Design the piece that closes the back of a 28 mm brushless motor and carries its rear bearing; 50,000 a year. Heights count rearward from the can's rim, angles from one side. The can's bore is 26 mm, and four tabs 2.4 mm wide, at 15, 105, 195 and 285 degrees, fold inward over this piece. A 3 x 7 x 3 mm ball bearing runs from -1 to 2 mm, with a wave washer behind it that is 0.6 mm high when fitted and presses with 5 N. The 3 mm shaft ends at 3.2 mm, and a tool must reach that end from outside when the worm is pressed on. A circuit board lies at -2.5 mm. On it a connector, 3.5 x 9 mm, stands up to 2 mm, its centre 7.55 mm from the axis at 180 degrees.

The bearing has to be concentric with the can, so a 25.96 mm spigot centres the cap and the bearing seat is bored true to it. Everything else is used as cast in zinc.

Bearing and washer together need 3.6 mm of depth, more than the 2 mm rim gives. The seat therefore reaches 1 mm below the can's rim and into a 9.6 mm hub that stands 1.5 mm proud. It is bored 7.02 mm, so the bearing slides under the washer's preload before it is bonded. A 5 mm hole in the hub lets a tool back the shaft.

Four sloping notches, 3 mm wide, take the folded tabs. The window is 3.9 x 9.4 mm, only 0.2 mm clear of the connector on each side, and widens inward to lead it in. The connector ends flush with the rim. The face is hollowed to 1.2 mm to save zinc.

The part in build123d (millimetres):

```python
"""Rear cap."""

from math import degrees
from build123d import *

EDGE_R, ROOT_R = 0.4, 0.4
LEAD_IN = 0.3
CAN_D = 28
CAN_END = 40
MOTOR_L = 42
CAN_T = 1
CAN_MOUTH = 26.6
CAN_BORE = CAN_D - 2 * CAN_T
BEARING_D = 7
BEARING_W = 3
BEARING_SEAT = BEARING_D + 0.02
WAVE_FITTED = 0.6
LIP_HOLE = 5
TABS, TAB_W, TAB_L, TAB_LEAN, TAB_TURN = 4, 2.4, 1.8, 0.7, 15
CAP_TURN = TAB_TURN + 180 / TABS  # the cap is gated between two notches
CAP_T, CAP_WALL, CAP_R, CAP_SPIGOT_L, CAP_HUB_D, CAP_HUB_H, CAP_PLAY = 1.2, 0.9, 0.5, 2, 9.6, 1.5, 0.04
CAP_FLOOR_Z = MOTOR_L + CAP_HUB_H - CAP_WALL
REAR_BEARING_Z = CAP_FLOOR_Z - WAVE_FITTED - BEARING_W
SOCKET_X = -8
SOCKET = (3.5, 9, 4.5)
SOCKET_SHIFT = 0.45
WINDOW_PLAY = 0.4


def turned(*corners):
    """A half section for revolving about Z, from (diameter, z) corners."""
    with BuildSketch(Plane.XZ) as section:
        Polygon(*[(d / 2, z) for d, z in corners], align=None)
    return section.sketch


def tab_sector(section, width):
    """A piece of a ring, that wide at the can's rim, centred on +X."""
    arc = degrees(width / (CAN_D / 2))
    with BuildPart() as sector:
        revolve(Rot(0, 0, -arc / 2) * section, Axis.Z, arc)
    return sector.part


def cap_window():
    """It widens toward the inside, to lead the socket in."""
    with BuildPart() as window:
        with BuildSketch(Plane.XY.offset(MOTOR_L - CAN_END)):
            with Locations(Rot(0, 0, -CAP_TURN) * Pos(SOCKET_X + SOCKET_SHIFT, 0)):
                RectangleRounded(SOCKET[0] + WINDOW_PLAY, SOCKET[1] + WINDOW_PLAY, WINDOW_PLAY)
        extrude(amount=-CAP_T, taper=-15)
    return window.part


def rear_cap_casting():
    """z = 0 lies on the can's rim. The cap is drawn turned back by CAP_TURN, so +X here is the brief's 60 degrees."""
    rim, spigot, seat = MOTOR_L - CAN_END, CAN_BORE - CAP_PLAY, REAR_BEARING_Z - CAN_END
    top, inside, floor = rim + CAP_HUB_H, rim - CAP_T, CAP_FLOOR_Z - CAN_END
    hub, hollow = BEARING_D + 2 * CAP_WALL, spigot - 2 * CAP_WALL
    with BuildPart() as cap:
        with BuildSketch(Plane.XZ) as section:
            corners = [(LIP_HOLE, floor), (BEARING_D - 0.5, floor), (BEARING_D - 0.2, seat), (hub, seat), (hub + 0.2, inside),
                       (hollow - 0.3, inside), (hollow, -CAP_SPIGOT_L), (spigot - 0.7, -CAP_SPIGOT_L), (spigot - 0.1, LEAD_IN - CAP_SPIGOT_L),
                       (spigot, 0), (CAN_D, 0), (CAN_D - 0.2, rim), (CAP_HUB_D + 0.2, rim), (CAP_HUB_D, top), (LIP_HOLE + 0.2, top)]
            Polygon(*[(d / 2, z) for d, z in corners], align=None)
            for k, r in ((4, ROOT_R), (5, ROOT_R), (11, CAP_R), (12, ROOT_R), (13, EDGE_R)):
                fillet(section.vertices().sort_by_distance((corners[k][0] / 2, corners[k][1], 0))[0], r)
        revolve(axis=Axis.Z)
        lean = 2 * TAB_LEAN * rim / TAB_L
        with PolarLocations(0, TABS, TAB_TURN - CAP_TURN):  # sloping notches for the can's tabs
            add(tab_sector(turned((CAN_MOUTH, 0), (CAN_D + 1, 0), (CAN_D + 1, rim), (CAN_MOUTH - lean, rim)), TAB_W + 0.6), mode=Mode.SUBTRACT)
        add(cap_window(), mode=Mode.SUBTRACT)
    return cap.part


seat, floor = REAR_BEARING_Z - CAN_END, CAP_FLOOR_Z - CAN_END
with BuildPart() as cap:
    add(rear_cap_casting())
    revolve(turned((0, seat), (BEARING_SEAT + 2 * LEAD_IN, seat), (BEARING_SEAT, seat + LEAD_IN), (BEARING_SEAT, floor), (0, floor)), Axis.Z, mode=Mode.SUBTRACT)

result = cap.part
```
